The version of our drone without a camera still has the camera's hole in its nose. Please give me a plug that closes it and looks like an eye, so that players can tell front from rear.

The hole is 6 mm across, through a 1.1 mm wall that leans by 0.7°. Its centre is 5.7 mm above the underside of the nose. In front of the wall there are 6 mm to the cage; behind it, keep within 3 mm. It is fitted at the bench and must stay in when the ball hits a wall. Take the wall's outer face as datum. We use 50,000 a year.

This is a one-shot ABS moulding, round about its axis, with the parting at the shoulder so that nothing needs a slide.

A peg 5.9 mm across enters the 6 mm hole and reaches 1.8 mm in, 0.7 mm past the wall. It is a ring with a wall of about 1 mm, which avoids a thick lump behind the face that could sink. Its end is chamfered to find the hole.

The head is 8.4 mm across, so a shoulder of about 1.2 mm all round covers the hole's edge and takes the glue and any push from the front. It stands 2.2 mm proud, well short of the cage. A conical dish in the middle, 1.1 mm deep, gives the look of a lens and leaves 1.1 mm of material there.

CAD program (OpenSCAD, mm):

```openscad
// Blind lens. The eye that closes the pod on this version, which has no camera. Its axis is z, its shoulder at z = 0.

$fn = 96;

LENS_D = 8.4;
LENS_PEG = 6;
LENS_OUT = 2.2;

r = LENS_D / 2;
peg = LENS_PEG / 2 - 0.05;

rotate_extrude()
    polygon([
        [0, 0],
        [peg - 1, 0],
        [peg - 0.95, -1.8],
        [peg - 0.3, -1.8],
        [peg, -1.5],
        [peg, 0],
        [r, 0],
        [r - 0.1, LENS_OUT - 0.5],
        [r - 0.6, LENS_OUT],
        [2.2, LENS_OUT],
        [1.4, 1.1],
        [0, 1.1]
    ]);
```
